A wheel's suspension spring is dropped in through a hole in the vehicle's top deck. Something must then close that hole, hold the spring compressed and steady the guide rod's upper end. That is your part.

From the rod's axis: the rod is 20 mm in diameter and stands 14 mm above the deck. The hole is 48 mm, in steel deck 5 mm thick, with M5 threads at x = ±32. A larger opening in the deck begins 29 mm away in y. The spring is 46 mm outside, of 5 mm wire; uncompressed, it stands 15 mm proud of the deck.

It pushes up with 270 N at rest. Over a kerb, spring and rubber stop together reach 800 N. Fitters should need no spring compressor. We build 50 vehicles a year with eight each, so 400. Damp, dusty depot.

The two screws can do the compressor's work if they reach the deck before the spring is loaded. M5 × 25 screws pass the 5 mm cap and the 15 mm gap, and still find 5 mm of thread. Turned in evenly, they draw the spring down.

A flat plate is enough, so the cap is laser-cut from 5 mm S235, tumbled and zinc plated. It is 80 mm long over the screws and 56 mm wide, which covers the 48 mm hole and stays 1 mm short of the neighbouring opening. Its corners are cut off and rounded. The 20.3 mm hole steadies the rod.

At 800 N, each screw holds 400 N about 20 mm from the middle of its half of the load. The section beside the rod hole then sees 400 × 20 / (35.7 × 5² / 6) = 54 MPa, well under the 235 MPa yield.

The model, in CadQuery:

```python
"""Spring cap. The spring drops in free through the top deck, and the cap's two screws draw it down."""

import cadquery as cq

ROD_D = 20
SPRING_CAP_T, SPRING_CAP_R, SPRING_CAP_SCREWS = 5, 28, [(-32, 0), (32, 0)]
CLEAR = {2: 2.4, 3: 3.4, 4: 4.5, 5: 5.5, 6: 6.6, 8: 9}


def mirrored(half):
    """An outline that is the same on both sides of x = 0."""
    return half + [(-x, y) for x, y in reversed(half)]


end = SPRING_CAP_SCREWS[1][0] + 8
cap = (
    cq.Workplane("XY")
    .polyline(mirrored([(16, -SPRING_CAP_R), (end, -8), (end, 8), (16, SPRING_CAP_R)]))
    .close()
    .extrude(SPRING_CAP_T)
    .edges("|Z")
    .fillet(6)
    .faces(">Z")
    .workplane(origin=(0, 0, 0))
    .hole(ROD_D + 0.3)
    .pushPoints(SPRING_CAP_SCREWS)
    .hole(CLEAR[5])
)

result = cap
```
